This is the airtight body of a two-lobed air spring for a press, 3,000 a year. It encloses a cord carcass 2 mm thick. Measured from the axis and the waist's mid-plane, the carcass's outer face is 172 mm across at the waist, 214 mm at crowns 30 mm either side, and reaches 49.5 mm toward each end. There it wraps wire rings 6 mm thick, on 137 mm diameter at ±43.8 mm; a cord strip covers each end to ±51.3 mm, 212 mm across.

A polished steel hoop of 8 mm round rod, 194 mm outside, must stay put at the waist. Each mouth goes by hand on to a 120 mm spigot, 22 mm long, on a flat plate, and must seal 6.9 bar without clamps. The plates move between 60 and 150 mm apart, 50 times a minute, at -37 to 57 °C. Some air will seep along the cords.

The carcass carries the load, so the body has to seal, flex and protect. Natural rubber suits the cold and the constant flexing. It is laid up raw round the cords and cured in one mould, blown out by a bladder that can leave through the mouth.

The liner is 2 mm, and thins to 1.3 mm where the cords turn under the wire rings. The cover is 3 mm at the crowns, about 2 mm on the inner flanks, and 3.7 mm over the cord strip at the end faces. The hoop lies half sunk in a round seat with 2.9 mm of rubber beneath it, and the 220 mm lobes keep it captive.

Each bore is 118 mm, so the spigot squeezes the rubber against the wire ring. A 2.5 mm chamfer eases it on, and at 23.5 mm depth a lip lets the air press the seal tighter. A 1.5 mm prick in each end face reaches the cords and lets seeped air out. The 0.5 mm radial ribs are left by the mould's vent grooves.

CAD program (build123d, mm):

```python
"""Rubber body. Liner, bead rubber and cover, laid up raw and fused in one cure; they fill all the room round the carcass."""

from math import acos, asin, degrees
from build123d import *

OUTER_D = 220
LOBE_R = 24
LOBE_PITCH = 62
WAIST_R = 9.5
COVER = 3  # over the outer ply at the crown
PLY = 1  # each of two, as cured
LINER = 2
CORD_DROP, END_EXTRA = 1, 1.5  # the cover thins to 2 on the inner flanks and thickens over the flippers
CORD_WAIST_R = 11  # leaves a chafing pad of 3 under the hoop
BORE_D, BORE_DEPTH = 118, 23.5
MOUTH_CHAMFER = 2.5
LIP = 2.5  # land of the lip that the air presses on to the spigot
CORE_D, CORE_BUNDLE = 137, 6
VENT_D, VENT_CIRCLE = 1.5, 132  # a prick in each bead lets out the air that seeps along the cords
OUTER_TAIL, INNER_TAIL = 5, 2  # past 220 degrees of wrap; their bond bears 0.9 N/mm2 at full pressure and stretch
GUM = 0.8  # the bead rubber runs out to this, between flipper and outer ply
HOOP_OD, HOOP_ROD = 194, 8
RIB_COUNT, RIB_H = 20, 0.5
RIB_END_D = 124
RING_H = 0.3  # round each crown, where the mould parts, and on the end faces
FACE_RINGS = (128, 136, 154)  # diameters
FAINT_H, FAINT_R = 0.1, 1
FAINT_RINGS = (-60, -40, 40, 68)  # degrees from the crown toward the end
END_Z = LOBE_PITCH / 2 + LOBE_R
LIP_Z = END_Z - BORE_DEPTH
HOOP_R = (HOOP_OD - HOOP_ROD) / 2
LOBE = Vector(OUTER_D / 2 - LOBE_R, LOBE_PITCH / 2)  # places in the section are (radius, z)
CORD_LOBE, CORD_R = LOBE - (0, CORD_DROP), LOBE_R - COVER  # the outer ply's outer face, which depths count from
SHOULDER, SHOULDER_R = CORD_LOBE + (END_EXTRA, 0), CORD_R - END_EXTRA
LOOP_R = CORE_BUNDLE / 2 + PLY  # over the flipper
NECK_ANGLE = degrees(asin(LOBE.Y / (LOBE_R + WAIST_R)))
CORD_NECK_ANGLE = degrees(asin(CORD_LOBE.Y / (CORD_R + CORD_WAIST_R)))
BEAD_ANGLE = degrees(acos((CORE_D / 2 - SHOULDER.X) / (SHOULDER_R + LOOP_R)))  # from the crown to the core
LANDING_ANGLE = BEAD_ANGLE - degrees(acos((SHOULDER_R + GUM + PLY - LOOP_R) / (SHOULDER_R + LOOP_R)))  # to where the flipper lands


def polar(centre, radius, angle):
    return centre + Vector(radius, 0).rotate(Axis.Z, angle)


CORE = polar(SHOULDER, SHOULDER_R + LOOP_R, BEAD_ANGLE)


def wall_line(depth):
    """Half a layer's face, at a depth under the cover: round the waist and over the lobe to the bead."""
    with BuildLine() as line:
        CenterArc(polar(CORD_LOBE, CORD_R + CORD_WAIST_R, -CORD_NECK_ANGLE), CORD_WAIST_R + depth, 180, -CORD_NECK_ANGLE)
        CenterArc(CORD_LOBE, CORD_R - depth, -CORD_NECK_ANGLE, CORD_NECK_ANGLE)
        CenterArc(SHOULDER, SHOULDER_R - depth, 0, BEAD_ANGLE)
    return line.wire()


def ply_line(depth, tail):
    """Half a ply's face: it goes on round the core and ends on the flipper."""
    with BuildLine() as line:
        add(wall_line(depth))
        loop = CenterArc(CORE, LOOP_R + depth, 180 + BEAD_ANGLE, LANDING_ANGLE - 180 - BEAD_ANGLE)
        PolarLine(loop @ 1, tail, LANDING_ANGLE - 90)
    return line.wire()


def flipper_line(height):
    """A flipper's face, at a height over the core: from under it, across the end and down the lobe to the same level."""
    radius = SHOULDER_R + GUM + height
    end_angle = degrees(asin((CORE.Y - LOOP_R - SHOULDER.Y) / radius))
    with BuildLine() as line:
        loop = CenterArc(CORE, CORE_BUNDLE / 2 + height, 270, LANDING_ANGLE - 270)
        Line(loop @ 1, polar(SHOULDER, radius, LANDING_ANGLE))
        CenterArc(SHOULDER, radius, LANDING_ANGLE, end_angle - LANDING_ANGLE)
    return line.wire()


def between(one, other):
    with BuildSketch() as section:
        with BuildLine():
            add([one, other])
            Line(one @ 0, other @ 0)
            Line(one @ 1, other @ 1)
        make_face()
    return section.sketch


def ply_section(depth, tail):
    with BuildSketch() as section:
        add(between(ply_line(depth, tail), ply_line(depth + PLY, tail)))
        mirror(about=Plane.XZ)
    return section.sketch


def carcass_section():
    """All that lies in the rubber: plies, flippers and cores."""
    with BuildSketch() as section:
        add(between(flipper_line(0), flipper_line(PLY)))
        with Locations(CORE):
            Circle(CORE_BUNDLE / 2)
        mirror(about=Plane.XZ)
        add([ply_section(0, OUTER_TAIL), ply_section(PLY, INNER_TAIL)])
    return section.sketch


def chamber_section():
    """The air space, from mouth to mouth."""
    liner = wall_line(2 * PLY + LINER)
    with BuildSketch() as section:
        with BuildLine():
            add(liner)
            Polyline(liner @ 1, (BORE_D / 2 + LIP, LIP_Z), (BORE_D / 2, LIP_Z), (BORE_D / 2, END_Z - MOUTH_CHAMFER),
                     (BORE_D / 2 + MOUTH_CHAMFER, END_Z), (0, END_Z), (0, 0), liner @ 0)
        make_face()
        mirror(about=Plane.XZ)
    return section.sketch


def vent_ribs(on_end):
    """A radial rib on each lobe, from the crown to the mouth or to the waist."""
    with BuildPart() as ribs:
        with BuildSketch(Plane.XY.offset(LOBE.Y)):
            with Locations((OUTER_D / 2 - RIB_H, 0)):
                RegularPolygon(2 * RIB_H, 4)
        revolve(axis=Axis((LOBE.X, 0, LOBE.Y), (0, -1 if on_end else 1, 0)), revolution_arc=90 if on_end else NECK_ANGLE)
        if on_end:
            extrude(ribs.faces().sort_by(Axis.X)[0], amount=LOBE.X - RIB_END_D / 2)
        mirror(about=Plane.XY)
    return ribs.part


end_ribs, waist_ribs = vent_ribs(True), vent_ribs(False)
with BuildPart() as body:
    with BuildSketch(Plane.XZ):
        with BuildLine():
            waist = CenterArc(polar(LOBE, LOBE_R + WAIST_R, -NECK_ANGLE), WAIST_R, 180, -NECK_ANGLE)
            lobe = CenterArc(LOBE, LOBE_R, -NECK_ANGLE, NECK_ANGLE + 90)
            Polyline(lobe @ 1, (0, END_Z), (0, 0), waist @ 0)
        make_face()
        Rectangle(HOOP_R, WAIST_R, align=Align.MIN)
        with Locations(polar(LOBE, LOBE_R - RING_H, 0), *[(d / 2, END_Z - RING_H) for d in FACE_RINGS]):
            RegularPolygon(2 * RING_H, 4)
        with Locations(*[Location(polar(LOBE, LOBE_R + FAINT_H - FAINT_R, a), a) for a in FAINT_RINGS]):
            RegularPolygon(FAINT_R, 12)
        mirror(about=Plane.XZ)
        with Locations((HOOP_R, 0)):
            Circle(HOOP_ROD / 2, mode=Mode.SUBTRACT)
        add([chamber_section(), carcass_section()], mode=Mode.SUBTRACT)
    revolve(axis=Axis.Z)
    with Locations(*[Rot(flip, 0, 180 / RIB_COUNT) * Pos(VENT_CIRCLE / 2, 0, END_Z) for flip in (0, 180)]):
        Hole(VENT_D / 2, END_Z - CORE.Y - LOOP_R)
    with PolarLocations(0, RIB_COUNT):
        add(end_ribs)
    # The ribs on the inner flanks lie midway between those on the ends.
    with PolarLocations(0, RIB_COUNT, start_angle=180 / RIB_COUNT):
        add(waist_ribs)

result = body.part
```
